When a cylinder's rod runs in too far at 250 mm/s, a soft ring must take about 70 J within 5 mm, before metal meets metal. The floor of its recess is the datum. The recess is 41 mm across and 3 mm deep, widened to 42 mm over the 1.5 mm next to the floor. Round it stands a metal rim with a 45 mm bore, which ends 17 mm above the floor. The striking plate must touch the ring 5 mm earlier. A turning 16 mm ball screw with grease on it passes through the middle. The ring has to stay in place without screws or glue. We fit 360 a year.

At 360 a year a mould isn't worth its cost, so the ring is turned from polyurethane rod of 65 Shore D. Its length follows from the stop: 17 mm to the rim's end plus 5 mm of squeeze make 22 mm.

The 22 mm bore clears the screw by 3 mm and leaves about 940 mm² of section. With a modulus near 150 MPa, the stiffness is 150 x 940 / 22 = 6.4 kN/mm, and 5 mm of squeeze takes ½ x 6.4 x 5² = 80 J. The modulus is a handbook value, so the first rings must be pressed to confirm it.

The outside, 40.94 mm, leaves 2 mm inside the rim for the ring to bulge. Near the foot a barb 41.8 mm across snaps into the undercut and holds the ring. The struck edges are chamfered.

CAD program (build123d, mm):

```python
"""Rear stop."""

from build123d import *

LEAD_IN = 0.5
SLIP = 0.06  # off the ring's outside diameter, so that it enters the recess
STOP_SEAT, BARB, BARB_W = 3, 0.4, 1.5  # the recess's depth, the barb's height and the width of the undercut that it snaps into
REAR_STOP_D = 41
REAR_STOP_BORE = 22
REAR_STOP_L = 22


def half_section(profile):
    """The sketch of a round piece, from its (diameter, z) corners."""
    with BuildSketch(Plane.XZ) as section:
        Polygon(*[(d / 2, z) for d, z in profile], align=None)
    return section.sketch


def stop_profile(seat, bore, length, body=None):
    """A stop ring's outside and its inside, each from the struck face down to the barb at z = 0. A body is given only for a ring that is wider than its seat; this one is not."""
    land, barb = seat - SLIP, seat + 2 * BARB
    outside = [(body - 1, length), (body, length - LEAD_IN), (body, STOP_SEAT), (land, STOP_SEAT)] if body else [(land - 2, length), (land, length - 1)]
    return [*outside, (land, BARB_W - 0.2), (barb, BARB_W - 0.2), (barb, 1), (seat - 0.2, 0)], [(bore + 1, length), (bore, length - LEAD_IN), (bore, 0)]


REAR_STOP_OUTSIDE, REAR_STOP_INSIDE = stop_profile(REAR_STOP_D, REAR_STOP_BORE, REAR_STOP_L)

with BuildPart() as stop:
    revolve(half_section(REAR_STOP_OUTSIDE + REAR_STOP_INSIDE[::-1]), Axis.Z)

result = stop.part
```
